A halogen ring lamp in a hinged hood is changed when it burns out. This part holds the ring at its front.
- The tube is quartz, 10 mm across, and at this point runs from left to right.
- Its axis lies 13.4 mm below a flat steel ceiling. An M3 screw with a 5.6 mm head comes up into a thread straight above the tube.
- The lamp is pushed in from below and pulled out the same way. It must click in, and stay when the hood is swung and dropped shut.
- The tube reaches 500 °C. The grip must not depend on metal that is in contact with it staying springy.
- Nothing may scratch or pinch the glass at a point.
- One a lamp, 3,000 a year.

Heat takes the spring out of any steel that touches the tube, so the clip holds by its shape there and springs elsewhere. It is a hairpin of 1 mm stainless wire on the CNC bender. Its two strands lie 4.2 mm apart, pass either side of the M3 screw and are clamped under its head.

From the ceiling two jaws run down, one before and one behind the tube, each bent to a vee with flanks at 30°. The tube sits between the vees and can't drop without spreading them. Below, the jaws flare to 11.6 mm, so that a 10 mm tube finds its way in.

The narrowest place is about 7.3 mm, so each jaw gives 1.35 mm as the tube clicks past. Over 16.6 mm of leg that is up to 3 × 190,000 × 0.5 × 1.35 / 16.6² = 1,400 MPa. The wire must therefore be spring-hard, and the click is to be tested. All bends have a 1.5 mm radius, and the tube touches only round wire, on its way in too. The front jaw ends in the wire's two cut ends, 5.8 mm from the middle, and a tube that comes up more than about 0.8 mm too far forward rubs on them. Cut square, they would scratch the glass, so both ends are rounded to a 0.5 mm radius, half the wire's thickness.

The model, in FreeCAD:

```python
"""Crown clip."""

import math
import FreeCAD as App
import Part
from FreeCAD import Vector

DRAFT = 1
SHEET = 0.6
CEILING_Z = 163
LAMP_Z = 149
TUBE_D = 10
CLIP_D = 1
CLIP_BEND = 1.5
CLIP_LOOP = 2.1
CLIP_VEE = 30


def lean(height, angle=DRAFT):
    return height * math.tan(math.radians(angle))


def both_sides(half):
    return half + [(-x, y, z) for x, y, z in half[::-1]]


HUG, CLIP_Z = TUBE_D / 2 + CLIP_D / 2 - 0.2, CEILING_Z - SHEET - CLIP_D / 2 - LAMP_Z
JAW = [(5.5, CLIP_Z), *[(HUG / math.cos(math.radians(CLIP_VEE)) - lean(abs(z), CLIP_VEE), z) for z in (3.7, 0, -3.7)], (6.3, -8.7)]


def hairpin(reach):
    """The corners of a clip whose jaws each stand that much further out than one tube needs."""
    return both_sides([(CLIP_LOOP, side * (reach + u), z) for side in (-1, 1) for u, z in JAW[::side]])


def rounded_path(points, radius):
    """A wire through the points, with an arc of that radius at each inner corner."""
    edges = []
    start = points[0]
    for before, corner, after in zip(points, points[1:], points[2:]):
        u = (corner - before).normalize()
        v = (after - corner).normalize()
        half_turn = u.getAngle(v) / 2
        setback = radius * math.tan(half_turn)
        arc_start = corner - u * setback
        arc_end = corner + v * setback
        arc_middle = corner + (v - u).normalize() * (radius / math.cos(half_turn) - radius)
        edges.append(Part.LineSegment(start, arc_start).toShape())
        edges.append(Part.Arc(arc_start, arc_middle, arc_end).toShape())
        start = arc_end
    edges.append(Part.LineSegment(start, points[-1]).toShape())
    return Part.Wire(edges)


CROWN_CLIP = hairpin(0)
points = [Vector(*point) for point in CROWN_CLIP]
d = CLIP_D
radius = CLIP_BEND

path = rounded_path(points, radius)
profile = Part.Wire([Part.Circle(points[0], points[1] - points[0], d / 2).toShape()])

# The cut ends are fully rounded, so that they can't scratch a tube that comes in off the middle
ends = [Part.makeSphere(d / 2, end, end - before, 0, 90, 360) for before, end in ((points[1], points[0]), (points[-2], points[-1]))]

result = path.makePipeShell([profile], True, False).fuse(ends)
Part.show(result)
```
